The steel floor of a rack power unit lies under 230 V terminals and boards. If a wire or a strand comes loose, it must not find bare steel there. Positions are x from the centre and y back from the front face, in mm.
- Live terminals and the mains board lie from x −162 to 207 and from y 27 to 185.
- The front panel's flange lies on the floor up to y 15.
- Board posts, 4.2 in diameter: x −55 and 45, y 110 and 180.
- Terminal block studs, 4 in diameter: x −155 and −109, y 115. The block stands on the sheet.
- Earth stud at x −75, y 62. Ring lugs reach 20 from it in several directions, and the lowest must bond to bare steel.
- It goes in before boards and wires, and must stay put.
- 4,000 a year.

A flat film does this job: polycarbonate V0, 0.5 mm thick, cut on a steel-rule die and stuck to the floor. It is stiff enough to lay over the posts in one piece, and thin enough to sit under the terminal block.

I make it 380 × 176 mm, from x −170 to 210 and y 19 to 195. That covers the live area except round the earth stud, with 10 mm to spare behind the boards, and stops 4 mm short of the panel's flange, so the flange can't ride up on it.

Six 5 mm holes drop over posts and studs and locate the sheet. Round the earth stud the hole is 44 mm wide: its 22 mm radius clears the 20 mm lugs, so the lowest one and its washer sit on steel and not on film. The corners are rounded to 2 mm.

The part in OpenSCAD (millimetres):

```openscad
// Insulating sheet.

$fn = 96;

FILM = 0.5;
FILM_CORNER = 2;
SUPPLY_AT = [-5, 145];
SUPPLY_HOLES = [100, 70];
BLOCK_AT = [-132, 115];
BLOCK_STUDS = 46;
EARTH_AT = [-75, 62];
LINER_AT = [20, 107];
LINER = [380, 176];
LINER_HOLE = 5;
LINER_EARTH = 44;
SIDES = [-1, 1];

function corners(size) = [for (i = SIDES, j = SIDES) [i * size[0] / 2, j * size[1] / 2]];

SUPPLY_POSTS = [for (p = corners(SUPPLY_HOLES)) SUPPLY_AT + p];
BLOCK_POSTS = [for (s = SIDES) BLOCK_AT + [s * BLOCK_STUDS / 2, 0]];

module sheet() {
    translate(LINER_AT)
        offset(r = FILM_CORNER)
            offset(delta = -FILM_CORNER)
                square(LINER, center = true);
}

module holes() {
    for (p = concat(SUPPLY_POSTS, BLOCK_POSTS))
        translate(p)
            circle(d = LINER_HOLE);
}

module earth() {
    translate(EARTH_AT)
        circle(d = LINER_EARTH);
}

linear_extrude(height = FILM)
    difference() {
        sheet();
        holes();
        earth();
    }
```
